This ring holds three cam lobes up by friction and lets them drop when the drive reverses. Zero is its outboard end; measure inboard.

- Lobes: 5 mm wide, 2.5 mm nose radius, at 120°, from 25 mm radius outwards. Free, the noses are at 6 mm. Fixed grooves at 24° pitch lift them to 1 mm; this ring takes them to zero and must let them sink again before they meet the opposite ramp.
- Surrounding cup: 60 mm bore, with a snap ring of 56.9 mm opening at 6.6 to 8.1 mm.
- Friction plates from 9.9 to 12.5 mm. Two are keyed to this ring by three notches, 10° wide, from 23 to 25.3 mm radius.
- A plate with three 6° wings, out to 24.7 mm radius, at 1 to 2.5 mm, drags the ring round. Its disc is 45.4 mm across. Ring and wings meet axially at fitting and should slide past each other.

The spring gives 97 N; the plates then hold 0.80 Nm, greased. 30,000 a year.

Everything depends on climbing with less than the 0.80 Nm that the plates hold. A 6° ramp takes 97 N x tan(6° + 5.7°) x 26.25 mm = 0.53 Nm, at a friction coefficient of 0.1, which leaves 1.5 in hand.

Each ramp rises 1.2 mm, so it starts 0.2 mm below the rim of the fixed grooves and picks the lobe up without a step. Between the ramps is an upright-sided slot, 18 mm wide and 6 mm deep. That is wider than the 11 mm groove pitch at this radius, so the lobe finds a groove first.

The body is a tube, 55 mm over a 50 mm bore, inside the snap ring. A 59.4 mm flange, 1.5 mm thick, presses on the plates and is caught by that ring.

Three lugs, 8° wide, run the full height and 2.4 mm on into the plates. Their outboard ends are pointed at 35° to slide off the wings. Sintered steel, hardened, forms all this in one pressing.

CAD program (CadQuery, mm):

```python
"""Inner brake."""

from math import cos, radians, sin, tan
import cadquery as cq

ROOT_R = 0.5
CUP_TOP = 69.5
CUP_D = 68
CUP_FLOOR = 4
CUP_BORE = 60
CAM_LOBES = 3
STROKE = 6
RAMP_ANGLE = 6
RAMP_RISE = 1.2
SLOT_W = 18
CAM_Z = 49
CAM_T = 3.5
CAM_LOBE_H = 6.5
BRAKE_D, BRAKE_BORE, BRAKE_FLANGE_T, LUG_BORE, LUG_ANGLE, LUG_H = 55, 50, 1.5, 46, 8, 2.4
BRONZE_T = 1
STEEL_T = 0.6
RUN_PLAY = 0.3
POINT_ANGLE = 35
POINT_LAND = 0.3
NOSE_Z = CAM_Z + CAM_T + CAM_LOBE_H
CREST_Z = NOSE_Z - STROKE
BRAKE_TOP = CUP_TOP - CUP_FLOOR - 2 * BRONZE_T - STEEL_T
BRAKE_H = BRAKE_TOP - CREST_Z
LUG_AT = 180 / CAM_LOBES


def polar(r, angle):
    return r * cos(radians(angle)), r * sin(radians(angle))


def slope(angle):
    return tan(radians(angle))


def cam_track(profile, width, count):
    """Evenly spaced radial prisms of one profile, each begun just clear of its neighbours."""
    start = width / 2 / slope(180 / count) + 1
    prism = cq.Workplane("YZ", origin=(start, 0, 0)).placeSketch(profile).extrude(CUP_D / 2)
    track = prism
    for i in range(1, count):
        track = track.union(prism.rotate((0, 0, 0), (0, 0, 1), 360 / count * i))
    return track


def brake_lug():
    return (
        cq.Workplane("XY")
        .moveTo(*polar(LUG_BORE / 2, -LUG_ANGLE / 2))
        .lineTo(*polar(BRAKE_BORE / 2, -LUG_ANGLE / 2))
        .threePointArc((BRAKE_BORE / 2, 0), polar(BRAKE_BORE / 2, LUG_ANGLE / 2))
        .lineTo(*polar(LUG_BORE / 2, LUG_ANGLE / 2))
        .threePointArc((LUG_BORE / 2, 0), polar(LUG_BORE / 2, -LUG_ANGLE / 2))
        .close()
        .extrude(BRAKE_H + LUG_H)
    )


def tube(outer, bore, height):
    return cq.Workplane("XY").circle(outer / 2).circle(bore / 2).extrude(height)


slot_foot = SLOT_W + 2 * RAMP_RISE / slope(RAMP_ANGLE)
slot = (
    cq.Sketch()
    .polygon([
        (-slot_foot / 2, 0),
        (slot_foot / 2, 0),
        (SLOT_W / 2, RAMP_RISE),
        (SLOT_W / 2, STROKE),
        (-SLOT_W / 2, STROKE),
        (-SLOT_W / 2, RAMP_RISE),
        (-slot_foot / 2, 0),
    ])
    .vertices(">Y")
    .fillet(ROOT_R)
    .reset()
)

# a lug that lands on a wing of the release plate slides off it
point_w = POINT_LAND + 2 * (BRAKE_H + LUG_H) / slope(POINT_ANGLE)
point = cq.Sketch().polygon([
    (-POINT_LAND / 2, 0),
    (POINT_LAND / 2, 0),
    (point_w / 2, BRAKE_H + LUG_H),
    (-point_w / 2, BRAKE_H + LUG_H),
    (-POINT_LAND / 2, 0),
])
lug = brake_lug().intersect(cam_track(point, point_w, CAM_LOBES))

flange = tube(CUP_BORE - 2 * RUN_PLAY, BRAKE_BORE, BRAKE_FLANGE_T)
brake = tube(BRAKE_D, BRAKE_BORE, BRAKE_H).union(flange.translate((0, 0, BRAKE_H - BRAKE_FLANGE_T)))
for i in range(CAM_LOBES):
    brake = brake.union(lug.rotate((0, 0, 0), (0, 0, 1), LUG_AT + 360 / CAM_LOBES * i))
brake = brake.cut(cam_track(slot, slot_foot, CAM_LOBES))

result = brake
```
